One rigid base must align the cable clamp and the cutting carriage of a stripping machine, on a cabinet that is not straight; 1000 N act between the two, 220 mm above its underside. From centre line (right positive) and cabinet front, it meets eight 28 mm seats, milled to one plane, with M8 threads at ±148.7 and 130, 400, 660, 1125; two size 20 rails at ±90, from 558 to 1116; a clamp block, 160 x 60, from 116; the clamp's covered drive behind, from -62 to 38, as far as 490; a ball screw along the centre line, from 666 back; a scrap chute, -62 to 128 by 200 to 583; and cable glands with 46 mm rims at (-142, 730), (142, 780), (-55, 1128). Hoods leave 330 mm of width ahead of 431 and 357 behind, where six M5 screws hold the rear one, and 150 beds are needed a year.

Clamp and rails must keep their line under load, so both sit on one steel plate, 18 mm thick. Beside the scrap opening and two M6 holes about 154 mm of its width remain. The pull acts 211 mm above mid-thickness, which gives 1000 x 211 / (154 x 18² / 6) = 25 MPa of bending stress.

The plate is 326 mm wide in front and 355 mm behind, to fit the hoods. The scrap opening is cut beside and behind the clamp's drive, which keeps its footing. Holes of 50 mm clear the gland rims. A well of 80 x 260 mm under the ball screw saves 2.9 kg and lets spent grease drop through.

The right rail is pushed against a shoulder 3 mm high, and two 8 mm dowels place the clamp block. Rail beds, shoulder and dowel holes are milled in one set-up, so clamp and carriage share one line. The blank is plasma-cut and stress-relieved first, or it would warp as it is milled.

Six holes in the edges take pressed-in brass seats for the rear hood's screws. The bed is blackened.

CAD program (FreeCAD, mm):

```python
"""Bed."""

import math

import FreeCAD as App
import Part
from FreeCAD import Vector

SHEET = 1.52
TUBE = 31.75
CLEAR = {3: 3.4, 4: 4.5, 5: 5.5, 6: 6.6, 8: 9}
COUNTERBORE = {4: 8, 5: 10, 6: 11, 8: 15}
SUNK = {m: m + 0.5 for m in COUNTERBORE}  # depth of a counterbore
PRESSED = {d: round(d - 0.03, 2) for d in (6, 8, 10)}  # reamed holes that grip an m6 pin
TIE_EAR = 13.5
CAB_W = 400
CAB_Z1 = 708
WALL_X = CAB_W / 2 - SHEET
FRAME_X = WALL_X - TUBE
DROP_X0 = -62
DROP_X1 = 128
DROP_Y0 = 200
DROP_Y1 = 583
REAR_W = 360
HOOD_GAP = 1
HOOD_SEAT_SHANK = 8
HOOD_SEAT_L = 10
REAR_SCREW_YS, REAR_SCREW_Z = (487, 817, 1147), 721
BED_T, BED_Y0, BED_STEP, BED_Y1, BED_NOSE_W = 18, 84, 440, 1196, 326
BED_W = round(REAR_W - 2 * (SHEET + HOOD_GAP))
BED_SEAT_H = 2
BED_Z0 = CAB_Z1 + BED_SEAT_H
BED_PAD = 36
BED_SCREW_YS = (130, 400, 660, 1125)
BED_SCREWS = [(s * (FRAME_X - BED_PAD / 2), y) for s in (-1, 1) for y in BED_SCREW_YS]
BED_EYES = [(s * 146, y) for s in (-1, 1) for y in (300, 1170)]
BED_WAY_D, BED_EDGE_HOLE, DROP_R = 50, HOOD_SEAT_L + 2, 10
BED_WELL = (-40, 40, 700, 960, 20)  # under the ball screw: lightens the bed, and collects spent grease on the deck
CABLE_WAYS = [(-142, 730), (142, 780), (-55, 1128)]
HEAD_FOREMOST = 162
STROKE = 220
HEAD_REARMOST = HEAD_FOREMOST + STROKE
RAIL_X, RAIL_L = 90, 558
RAIL_PITCH = 60
RAIL_W = 20
BLOCK_SS = (440, 690)
RISER_L = 50
RAIL_Y = HEAD_FOREMOST + STROKE / 2 + sum(BLOCK_SS) / 2
BUFFER_L = 20
BUFFER_SCREW = 13
BUFFER_SCREW_Y = 11
BUFFER_YS = (HEAD_FOREMOST + BLOCK_SS[0] - RISER_L / 2 - BUFFER_L, HEAD_REARMOST + BLOCK_SS[1] + RISER_L / 2 + BUFFER_L)
LONG_THREAD = 310
LENGTH_SHOULDER_Y = 980
FLOATING_Y = LENGTH_SHOULDER_Y - LONG_THREAD - 4
FLOATING_HOLES = 46
DRIVE_FEET = [(s * 26, z) for s in (-1, 1) for z in (-42, -80)]
SENSOR_FEET = [(-22, -13), (-22, 13)]
LENGTH_HOME = (-RAIL_X - 23, HEAD_REARMOST + BLOCK_SS[1] + 15)
HOOD_SWITCH_X = -72
HOOD_SWITCH_FOOT_Y = 104
DEFLECTOR_X = 38
DEFLECTOR_Y0 = 182
DEFLECTOR_Y1 = 490
DEFLECTOR_GAP = 0.5
TAB_W = 22
FENCE_X = 134
FENCE_Y = 552
TRAY_X = -DROP_X0
DEFLECTOR_SCREWS = [(DROP_X0 - 12, y) for y in (210, 290, 370)]
LOW_WALL_END, CHEEK_Y = DEFLECTOR_Y1 - SHEET - DEFLECTOR_GAP, DEFLECTOR_Y1 + DEFLECTOR_GAP
LOW_WALL_SCREWS = [(DEFLECTOR_X - 10, y) for y in (DEFLECTOR_Y0 + TAB_W / 2, LOW_WALL_END - TAB_W / 2)]
TRAY_SCREWS = [(DROP_X0 - 12, CHEEK_Y + TAB_W / 2), (FENCE_X - TAB_W / 2, FENCE_Y + 12)]
CHAIN_X = 146
CHAIN_FIXED_Y = 920
CHAIN_SCREWS = [(CHAIN_X + s * 7, CHAIN_FIXED_Y + 12) for s in (-1, 1)]
RAIL_SHOULDER = (8, 3)  # the right rail is pushed against it
BED_EARTHS = {"bed": (-135, 815, 0), "rear hood": (150, 420, 180), "front hood": (-150, 205, 180)}  # x, y, turn
BED_TIES = {"bed": [(-140, y) for y in (595, 505)], "bed front": [(-128, y) for y in (370, 250, 135)], "console plug": [(-163, 530)], "length home": [(-165, y) for y in (830, 930, 1030)]}
BED_PILLAR = (-145, 160)
CLAMP_Y = 116
CLAMP_SCREWS = [(s * 45, y) for s in (-1, 1) for y in (CLAMP_Y + 12, CLAMP_Y + 48)]
CLAMP_DOWELS = [(s * 68, CLAMP_Y + 48) for s in (-1, 1)]
CLAMP_SHOULDER_Y = 247
UP = Vector(0, 0, 1)
DOWN = Vector(0, 0, -1)
SIDES = (-1, 1)


def row(length):
    """Screw places along a profile rail."""
    count = int((length - 14) // RAIL_PITCH) + 1
    return [(k - (count - 1) / 2) * RAIL_PITCH for k in range(count)]


def outline(*corners):
    """A face through square corners (x, y, radius)."""
    points = [Vector(x, y, 0) for x, y, radius in corners]
    arcs = []
    for i, (x, y, radius) in enumerate(corners):
        corner = points[i]
        back = (points[i - 1] - corner).normalize()
        ahead = (points[(i + 1) % len(points)] - corner).normalize()
        middle = corner + (back + ahead) * (radius * (1 - math.sqrt(0.5)))
        arcs.append((corner + back * radius, middle, corner + ahead * radius))
    edges = []
    for i, arc in enumerate(arcs):
        edges.append(Part.Arc(*arc).toShape())
        edges.append(Part.LineSegment(arc[2], arcs[(i + 1) % len(arcs)][0]).toShape())
    return Part.Face(Part.Wire(edges))


def symmetric(right):
    return outline(*right, *[(-u, *rest) for u, *rest in right[::-1]])


def holes(points, way, d, depth):
    """Cylinders to cut, from points along way."""
    return [Part.makeCylinder(d / 2, depth, Vector(*p), way) for p in points]


def window(u0, u1, v0, v1, radius):
    return outline((u0, v0, radius), (u1, v0, radius), (u1, v1, radius), (u0, v1, radius))


def level(points, z):
    return [(x, y, z) for x, y in points]


BED_TIE_SCREWS = [(x + TIE_EAR, y) for points in BED_TIES.values() for x, y in points]
HOOD_SWITCH_FEET = [(HOOD_SWITCH_X + s * 9, HOOD_SWITCH_FOOT_Y) for s in SIDES]
BED_EDGE = [(BED_NOSE_W / 2, BED_Y0, 5), (BED_NOSE_W / 2, BED_STEP, 10), (BED_W / 2, BED_STEP, 3), (BED_W / 2, BED_Y1, 5)]
BED_DROP = [(*corner, DROP_R) for corner in ((DEFLECTOR_X, DROP_Y0), (DROP_X1, DROP_Y0), (DROP_X1, FENCE_Y), (TRAY_X, FENCE_Y), (TRAY_X, DROP_Y1), (DROP_X0, DROP_Y1),
                                             (DROP_X0, DEFLECTOR_Y1), (DEFLECTOR_X, DEFLECTOR_Y1))]  # beside the clamp's drive and behind it
BUFFER_SCREWS = [(side * RAIL_X + s * BUFFER_SCREW, y + side * BUFFER_SCREW_Y) for side, y in zip(SIDES, BUFFER_YS) for s in SIDES]
BED_THREADS = {
    4: DEFLECTOR_SCREWS + LOW_WALL_SCREWS + TRAY_SCREWS + CHAIN_SCREWS + BED_TIE_SCREWS + HOOD_SWITCH_FEET + [(LENGTH_HOME[0] + x, LENGTH_HOME[1] + y) for x, y in SENSOR_FEET],
    5: [(s * RAIL_X, RAIL_Y + y) for s in SIDES for y in row(RAIL_L)] + [at[:2] for at in BED_EARTHS.values()],  # rail bed 20
    6: [(x, y - z) for y in (CLAMP_SHOULDER_Y, LENGTH_SHOULDER_Y) for x, z in DRIVE_FEET] + [(s * FLOATING_HOLES / 2, FLOATING_Y) for s in SIDES] + BUFFER_SCREWS + [BED_PILLAR],
    8: CLAMP_SCREWS,
    10: BED_EYES,  # for lifting eyes
}

wide, high = RAIL_SHOULDER
bed = symmetric(BED_EDGE).extrude(UP * BED_T)
shoulder = Part.makeBox(wide, RAIL_L, high, Vector(RAIL_X - RAIL_W / 2 - wide, RAIL_Y - RAIL_L / 2, BED_T))
bed = bed.fuse(shoulder).removeSplitter()
for opening in (outline(*BED_DROP), window(*BED_WELL)):
    bed = bed.cut(opening.extrude(UP * BED_T))
bed = bed.cut(holes(level(CABLE_WAYS, 0), UP, BED_WAY_D, BED_T))
bed = bed.cut(holes(level(BED_SCREWS, BED_T), DOWN, CLEAR[8], BED_T))
bed = bed.cut(holes(level(BED_SCREWS, BED_T), DOWN, COUNTERBORE[8], SUNK[8]))
bed = bed.cut(holes(level(CLAMP_DOWELS, 0), UP, PRESSED[8], BED_T))
for m, points in BED_THREADS.items():
    bed = bed.cut(holes(level(points, 0), UP, m, BED_T))
for s in SIDES:
    seats = [(s * BED_W / 2, y, REAR_SCREW_Z - BED_Z0) for y in REAR_SCREW_YS]
    bed = bed.cut(holes(seats, Vector(-s, 0, 0), PRESSED[HOOD_SEAT_SHANK], BED_EDGE_HOLE))

result = bed
Part.show(result)
```
